- Winds and unwinds the cord of a robot muscle, on a gearmotor's output shaft. Heights are from the gearhead's face.
- Shaft: 6 mm, with a flat 2.5 mm from its axis, usable from 3.5 to 10 mm.
- The free end runs in a bronze bearing of 5 mm bore, from 21 to 26 mm.
- Cord: 1.5 mm braided polyethylene, pulled with up to 510 N. It leaves sideways at 14.5 mm height.
- Room: 13.6 mm across from 3 to 21 mm, between the two legs of the motor's cage. Wound cord may reach 17 mm across between 10 and 19 mm.
- The motor goes in from behind with the spindle already on it, through a hole of 13.3 mm.
- Up to 64 rpm, both ways, indoors.
- 60 needed a year.

The entry hole sets the largest diameter: 13 mm flanges pass the 13.3 mm hole. Between them lies a barrel 10 mm across and 9 mm wide, centred on the cord's exit. Two layers of cord make 16 mm, inside the 17 mm allowed. The second layer stands above the flanges; the cage's legs, 0.3 mm from them, keep it on.

At a winding radius of 5.75 mm, 510 N needs 2.9 N m. The hub is bonded to the shaft, with 0.03 mm for the compound, which sees roughly 10 MPa of shear. An M3 set screw on the flat backs it up.

The knot must not lift the turns above it, so it sinks into a 4.5 mm pocket that reaches the spindle's axis. The cord comes in from the opposite side by a 1.8 mm hole. Sharp edges would cut the loaded cord that bends over them, so that hole's mouth has a radius of 0.5 mm and the pocket's rim one of 0.2 mm, both polished. The rim has no room for more, since the pocket ends 0.25 mm from the flange.

The tip is a 4.97 mm journal. With two thirds of the pull on it, it bends at 85 MPa, which stainless 303 bears easily. The whole outline is turned from bar; the cross holes are drilled.

The model, in CadQuery:

```python
"""Large spindle."""

import cadquery as cq

shaft, flange, barrel, journal = 6, 13, 10, 5
start, hub, end, rim, tip = 3.5, 10, 19, 20.5, 26
grub, knot_hole, knot, knot_depth = 3, 1.8, 4.5, 5
BOND_GAP = 0.03  # a spindle is bonded on its shaft with retaining compound, and its set screw bears on the flat
JOURNAL_GAP = 0.03
MOUTH_R, RIM_R = 0.5, 0.2  # the cord bends over the mouth of its hole and the rim of the knot's pocket: both are rounded and polished

# Heights of the set screw, of the bore's end and of the cord's hole.
grub_z = (start + hub) / 2
bottom = hub + 0.8
knot_z = end - knot / 2 - 0.25

# (Radius, z) of a spindle's outside, from its hub to its journal, then of its bore.
journal_r = (journal - JOURNAL_GAP) / 2
bore_r = (shaft + BOND_GAP) / 2
spindle_outline = [
    (flange / 2, start),
    (flange / 2, hub),
    (barrel / 2, hub),
    (barrel / 2, end),
    (flange / 2, end),
    (flange / 2, rim),
    (journal_r, rim),
    (journal_r, tip - 0.4),
    (journal_r - 0.4, tip),
    (0, tip),
    (0, bottom),
    (bore_r, bottom),
    (bore_r, start),
]

floor = barrel / 2 - knot_depth
pocket = (
    cq.Workplane("XY", origin=(0, 0, knot_z))
    .polyline([
        (-barrel, 0),
        (-barrel, knot_hole / 2),
        (floor - 0.3 * (knot - knot_hole), knot_hole / 2),
        (floor, knot / 2),
        (barrel, knot / 2),
        (barrel, 0),
    ])
    .close()
    .revolve(360, (0, 0, 0), (1, 0, 0))
)
grub_hole = cq.Workplane("YZ", origin=(0, 0, grub_z)).circle(grub / 2).extrude(flange)

part = (
    cq.Workplane("YZ")  # its seam lies clear of the rounded edges
    .polyline(spindle_outline)
    .close()
    .revolve(360, (0, 0, 0), (0, 1, 0))
    .cut(grub_hole)
    .cut(pocket)
)
for x, r in ((-barrel / 2, MOUTH_R), (barrel / 2, RIM_R)):
    part = part.edges(cq.selectors.NearestToPointSelector((x, 0, knot_z))).fillet(r)

result = part
```
